- The base of a robot's sensor column, which weighs about 5 kg with its centre some 200 mm up. A 0.8 g stop puts 7.8 N m on the base.
- Datum: the column's seam line is x = 0, and y = 0 is its middle.
- Below: an adapter plate with 6.6 mm holes at x = −21 and 25, y = ±42, and a 14.5 mm lead hole at (−21, 0). Bolts enter from below.
- Above: a 3.04 mm channel, 145.4 wide outside, from x = −37 to 0.
- Behind: a shell whose inside is at y = ±73.1 up to x = 40.2, then slants to x = 50.1 at y = ±63.2. It closes the space over the rear bolts.
- In front: a painted cover, also ±73.1 inside, slides over the base and needs 0.4 mm a side.
- Channel and shell are 5052 sheet.
- 150 a year.

Channel and shell are to become one post with this base, so I use 5052 plate, which welds to both. It is a flat laser blank, 4.76 mm thick.

The outline has two widths. Behind the seam it fills the shell, 146.2 mm wide. Ahead of the seam it is 145.4, the channel's own width, so the painted front cover slides past with 0.4 mm on each side. A plate of one width would rub there.

No spanner reaches the rear bolts from above. The four bolt holes are 8.7 mm, for self-clinching M6 nuts, and the bolts are driven from below. The bolt rows are 46 mm apart, so 7.8 N m pulls on a pair with 170 N, or 85 N a bolt, which is little for M6. A 14 mm hole lets the leads through in a rubber bush.

The part in build123d (millimetres):

```python
"""Column foot. The seam line, x = 0 in the brief, lies at x = 205 here; z runs up from the adapter plate."""

from functools import cache
from build123d import *

THIN, MID, THICK, STEEL_T = 1.9, 3.04, 4.76, 2.66  # sheet gauges
BEND_R = {THIN: 2, MID: 4, THICK: 6, STEEL_T: 3}  # inside radius by gauge
CLINCH = {4: (5.4, 7.9, 2), 5: (6.4, 8.7, 2), 6: (8.7, 11, 4)}  # shank, body, height
SHEET_PLAY = 0.4  # on each side, between painted sheets that slide over each other
LEAD_HOLE_D = 14
COLUMN_SEAM = 205
COLUMN_BACK = 257
COLUMN_Y = 75
BACK_CUT = 11
MAST_FRONT = 168
MAST_Y = COLUMN_Y - THIN - SHEET_PLAY
FOOT_BOLTS, FOOT_HOLE = [(x, y) for x in (184, 230) for y in (-42, 42)], (184, 0)
UP = (Align.CENTER, Align.CENTER, Align.MIN)


def spots(place, points, z=0):
    return [place * Pos(x, y, z) for x, y in points]


def inset(points, by, closed=False):
    """A polyline moved to its left, with mitred corners."""
    ends = list(zip(points, points[1:] + points[:1] if closed else points[1:]))
    lefts = [Vector(a[1] - b[1], b[0] - a[0]).normalized() for a, b in ends]
    pairs = zip(lefts[-1:] + lefts[:-1], lefts) if closed else zip(lefts[:1] + lefts, lefts + lefts[-1:])
    moves = [(m + n) * (by / (1 + m.dot(n))) for m, n in pairs]
    return [(p[0] + m.X, p[1] + m.Y) for p, m in zip(points, moves)]


def outline(points, radius=0):
    """A polygon; a third number at a corner is its radius."""
    with BuildSketch() as shape:
        Polygon(*[p[:2] for p in points], align=None)
        for p in points:
            if r := p[2] if len(p) > 2 else radius:
                fillet(shape.vertices().sort_by_distance(p[:2])[0], r)
    return shape.sketch


def prism(sketch, start, end, plane=Plane.XY, mode=Mode.ADD):
    extrude(plane.offset(start) * sketch, amount=end - start, dir=plane.z_dir, mode=mode)


def disc(d, start, end, at=(Location(),), mode=Mode.ADD):
    with Locations(*[place * Pos(0, 0, start) for place in at]):
        Cylinder(d / 2, end - start, align=UP, mode=mode)


def bore(places, d, depth):
    """Holes that run into the metal against each place's z."""
    disc(d, -depth, 0, places, Mode.SUBTRACT)


def column_path(x, cut):
    """Plan of one shell, from the seam round to the seam, with the inside on its left."""
    s = 1 if x > COLUMN_SEAM else -1
    half = [(COLUMN_SEAM, -s * COLUMN_Y), (x - s * cut, -s * COLUMN_Y), (x, s * (cut - COLUMN_Y))]
    return half + [(u, -v) for u, v in half[::-1]]


@cache
def make_column_foot():
    inner = inset(column_path(COLUMN_BACK, BACK_CUT), THIN)
    half = [(MAST_FRONT, -MAST_Y), (COLUMN_SEAM, -MAST_Y, 0), (*inner[0], 0), *inner[1:3]]
    with BuildPart() as foot:
        prism(outline(half + [(x, -y, *radius) for x, y, *radius in half[::-1]], BEND_R[THIN]), 0, THICK)
        bore(spots(Location(), FOOT_BOLTS, THICK), CLINCH[6][0], THICK)
        bore([Pos(*FOOT_HOLE, THICK)], LEAD_HOLE_D, THICK)
    return foot.part


result = make_column_foot()
```
